Needed 50,000 times a year, this compound gear drives the output wheel of a servo and turns greased on a fixed 1.99 mm pin at up to 450 rpm, with 0.14 N·m at stall, in damp air up to 50 °C. Heights start at the hub of the gear it rests on: the output wheel (32 teeth, module 0.5, 25°, shift -0.25) lies 11 mm to one side up to 3.65 mm, with a 7.1 mm shaft above it, and the driving pinion (12 teeth, module 0.4, 25°, shift +0.25) lies 9 mm to the other side from 2.85 to 6.65 mm, on a cup of 4.95 mm radius. A fixed boss round the pin, 3.8 mm across, comes down to 5.65 mm and limits the gear's rise.

The driving pinion lies high and the output wheel low, so the 33-tooth wheel goes on top and the 12-tooth pinion below it. I mould them in one piece of PBT-GF30, since glass filling gives the strength for this load and PBT takes up little water.

The pinion carries 0.14 N·m / 3 mm = 47 N at most. It is 4.1 mm long and meshes with the output wheel over 3.6 mm. With a 25° pressure angle its 12 teeth have no undercut, and the tips, at 3.6 mm radius, pass the neighbouring cup.

The wheel has a 2.5 mm face and 6.9 mm tip radius, which clears the output shaft by 0.5 mm.

A recess 1.1 mm deep and 9.4 mm across in its top lets the fixed boss reach down inside the wheel, so the pin is held closer to the load. A 1.4 mm web remains. The bore is still 5.5 mm long, reamed to 2.02 mm.

The model, in build123d:

```python
"""Third gear."""

import math
from collections import namedtuple
from build123d import *

Form = namedtuple("Form", "module pressure shift thinning")
Spur = namedtuple("Spur", "module pressure shift thinning teeth face")


def gear_pair(form, pinion, wheel, sunk=0, thinner=0):
    """Pinion and wheel of one stage, each from (teeth, face width). The wheel's teeth lie deeper (sunk), or are thinner, by so many modules."""
    return Spur(*form, *pinion), Spur(*form._replace(shift=-form.shift - sunk, thinning=form.thinning + thinner), *wheel)


INSIDE_R = 0.5
LEAD_IN = 0.3
SECOND_PINION, THIRD_WHEEL = gear_pair(Form(0.4, 25, 0.25, 0.02), (12, 3.8), (33, 2.5), thinner=0.06)
THIRD_PINION, OUTPUT_WHEEL = gear_pair(Form(0.5, 25, 0.25, 0.02), (12, 4.1), (32, 3.8), thinner=0.06)
RECESS_D = 9.4
RECESS_DEPTH = 1.1
GEAR_BORE = 2.02
BORE_CHAMFER = 0.1


def level(z):
    return Plane.XY.offset(z)


def tip_radius(gear):
    return gear.module * (gear.teeth / 2 + 1 + gear.shift)


def polar(radius, degrees):
    return radius * math.cos(math.radians(degrees)), radius * math.sin(math.radians(degrees))


THIRD_H = THIRD_PINION.face + THIRD_WHEEL.face
HANG = (Align.CENTER, Align.CENTER, Align.MAX)


def spur_outline(gear):
    """Involute teeth with a full round root; one tooth points along +X."""
    m, z, pressure = gear.module, gear.teeth, math.radians(gear.pressure)
    base, tip, root = m * z / 2 * math.cos(pressure), tip_radius(gear), m * (z / 2 - 1.25 + gear.shift)
    foot = root + 0.22 * m
    start = max(base, foot)

    def half_angle(radius):
        roll = math.acos(min(base / radius, 1))
        at_pitch = (math.pi / 2 + 2 * gear.shift * math.tan(pressure) - gear.thinning) / z
        return math.degrees(at_pitch + math.tan(pressure) - pressure - math.tan(roll) + roll)

    with BuildSketch() as outline:
        with BuildLine():
            for k in range(z):
                middle, pitch = k * 360 / z, 360 / z
                for side in (-1, 1):
                    flank = [polar(r, middle + side * half_angle(r)) for r in (start + (tip - start) * (i / 4) ** 1.5 for i in range(5))]
                    Spline(*flank)
                    if start > foot:
                        Line(polar(foot, middle + side * half_angle(start)), flank[0])
                ThreePointArc(polar(tip, middle - half_angle(tip)), polar(tip, middle), polar(tip, middle + half_angle(tip)))
                ThreePointArc(polar(foot, middle + half_angle(start)), polar(root, middle + pitch / 2), polar(foot, middle + pitch - half_angle(start)))
        make_face()
    return outline.sketch


def running_bore(d, bottom, top):
    """The hollow of a gear's bore, with a lead-in at each end."""
    r, mouth = d / 2, d / 2 + BORE_CHAMFER
    with BuildPart() as bore:
        with BuildSketch(Plane.XZ):
            Polygon((0, bottom), (mouth, bottom), (r, bottom + BORE_CHAMFER), (r, top - BORE_CHAMFER), (mouth, top), (0, top), align=None)
        revolve(axis=Axis.Z)
    return bore.part


with BuildPart() as gear:
    extrude(spur_outline(THIRD_PINION), amount=THIRD_PINION.face)
    extrude(level(THIRD_PINION.face) * spur_outline(THIRD_WHEEL), amount=THIRD_WHEEL.face)
    with BuildPart(mode=Mode.SUBTRACT) as recess:
        with Locations((0, 0, THIRD_H)):
            Cone(RECESS_D / 2 - LEAD_IN, RECESS_D / 2, RECESS_DEPTH, align=HANG)
        fillet(recess.edges().group_by(Axis.Z)[0], INSIDE_R)
    add(running_bore(GEAR_BORE, 0, THIRD_H - RECESS_DEPTH), mode=Mode.SUBTRACT)

result = gear.part
```
